The battery of a spraying aircraft is plugged in and pulled off by hand many times a day. The fixed half of each connector needs a firm seat on a rear leg.

What it meets, measured down the leg from the end of the socket that holds it:
- the leg, a smooth tube 18 mm across that mustn't be drilled
- an XT90 housing, 11 x 22 mm in section, with the long side along the leg; two corners at one end are bevelled by 3 mm, the other two rounded by 2 mm. It faces aft, square to the leg, with its middle 16 mm down and 22 mm out from the leg's axis
- another clamp on the leg, about 75 mm down

Spray and sun reach it. Two per aircraft make 600 a year.

A keyed opening beside a ring is awkward to mill and too few are needed for a mould, so the holder is printed in PA12 powder and dyed black.

A sleeve 12 mm high with a 2.4 mm wall butts against the leg's socket, which sets its height and stops it from sliding up. Its bore is 18.2 mm. The slit is 2 mm wide, so that it still closes on the leg when a bore prints large. One M3 screw with a lock nut draws it shut, since printed threads would wear.

The plug sits in an 8 mm thick frame with 2.3 mm walls. The opening copies the bevels and radii with 0.2 mm of room a side, so the housing goes in only one way up, and it is then glued. It could still face forward, so it must be set to face aft. The process sets the room: powder prints vary by about 0.3 mm, so with 0.05 mm a side an 11.1 mm opening could come out 0.2 mm narrower than the housing. The 11.4 mm opening is still 0.1 mm wider than the housing when it prints 0.3 mm small. The glue must be an epoxy that fills the gap. The frame ends about 30 mm down, well short of the next clamp.

The part in FreeCAD (millimetres):

```python
"""Plug holder. Z is the leg's axis, pointing up; the end of the socket, from which the brief measures, lies at z = -34."""

import math

import FreeCAD as App
import Part
from FreeCAD import Vector

FIT = 0.1  # play of the leg in the open sleeve, a side
M3_CLEAR = 3.4
LEG_D = 18
LEG_SOCKET_L = 34
EAR_AT = 13.5
EAR_W = 10
EAR_D = 7
PLUG_W = 22
PLUG_T = 11
PLUG_PLAY = 0.2  # room for the housing, a side, as powder prints vary by 0.3; it comes off the frame's walls
PLUG_OUT, PLUG_DOWN, HOLDER_TOP, HOLDER_H, HOLDER_WALL, HOLDER_T = 22, -50, -LEG_SOCKET_L, 12, 2.5, 8  # places are from the leg's axis and the origin; the holder butts on the socket
HOLDER_SLIT = 2  # wider than a sawn slit, so that the widest printed bore still grips


def rod(d, start, end):
    """A round bar or hole from one point to another."""
    way = Vector(*end) - Vector(*start)
    return Part.makeCylinder(d / 2, way.Length, Vector(*start), way)


def ear(at, root):
    """A clamp ear across the XZ plane: round about its screw, and running back to the point root."""
    tip = rod(EAR_D, (at[0], -EAR_W / 2, at[1]), (at[0], EAR_W / 2, at[1]))
    body = Part.makeBox(root[0] - at[0], EAR_W, EAR_D, Vector(at[0], -EAR_W / 2, at[1] - EAR_D / 2))
    return tip.fuse(body)


def plug_outline(grow=0):
    """The XT90's keyed section: rounded corners at one end, bevelled ones at the other."""
    x = PLUG_T / 2 + grow
    z = PLUG_W / 2 + grow
    bevel = 3 + 0.6 * grow
    r = 2 + grow
    mid = r * (1 - math.sqrt(0.5))

    def point(px, pz):
        return Vector(PLUG_OUT + px, -HOLDER_T / 2, PLUG_DOWN + pz)

    sides = Part.makePolygon([
        point(-x, z - r),
        point(-x, -z + bevel),
        point(-x + bevel, -z),
        point(x - bevel, -z),
        point(x, -z + bevel),
        point(x, z - r),
    ])
    right = Part.Arc(point(x, z - r), point(x - mid, z - mid), point(x - r, z)).toShape()
    top = Part.LineSegment(point(x - r, z), point(-x + r, z)).toShape()
    left = Part.Arc(point(-x + r, z), point(-x + mid, z - mid), point(-x, z - r)).toShape()
    return Part.Face(Part.Wire(sides.Edges + [right, top, left]))


HOLDER_SCREW = (-EAR_AT - 0.5, HOLDER_TOP - HOLDER_H / 2)

sleeve = rod(LEG_D + 2 * HOLDER_WALL, (0, 0, HOLDER_TOP), (0, 0, HOLDER_TOP - HOLDER_H))
clamp = ear(HOLDER_SCREW, (0, HOLDER_SCREW[1]))

thickness = Vector(0, HOLDER_T, 0)
frame = plug_outline(HOLDER_WALL).extrude(thickness)
arm = Part.makeBox(PLUG_OUT, HOLDER_T, HOLDER_H - 3, Vector(0, -HOLDER_T / 2, HOLDER_TOP - 1.5 - (HOLDER_H - 3)))
frame = frame.fuse(arm).cut(plug_outline(PLUG_PLAY).extrude(thickness))

holder = sleeve.multiFuse([clamp, frame]).removeSplitter()
holder = holder.cut(rod(LEG_D + 2 * FIT, (0, 0, 0), (0, 0, HOLDER_TOP - HOLDER_H)))
holder = holder.cut(rod(M3_CLEAR, (HOLDER_SCREW[0], -EAR_W, HOLDER_SCREW[1]), (HOLDER_SCREW[0], EAR_W, HOLDER_SCREW[1])))
holder = holder.cut(Part.makeBox(2 * EAR_AT, HOLDER_SLIT, HOLDER_H, Vector(-2 * EAR_AT, -HOLDER_SLIT / 2, HOLDER_TOP - HOLDER_H)))

result = holder.removeSplitter()
Part.show(result)
```
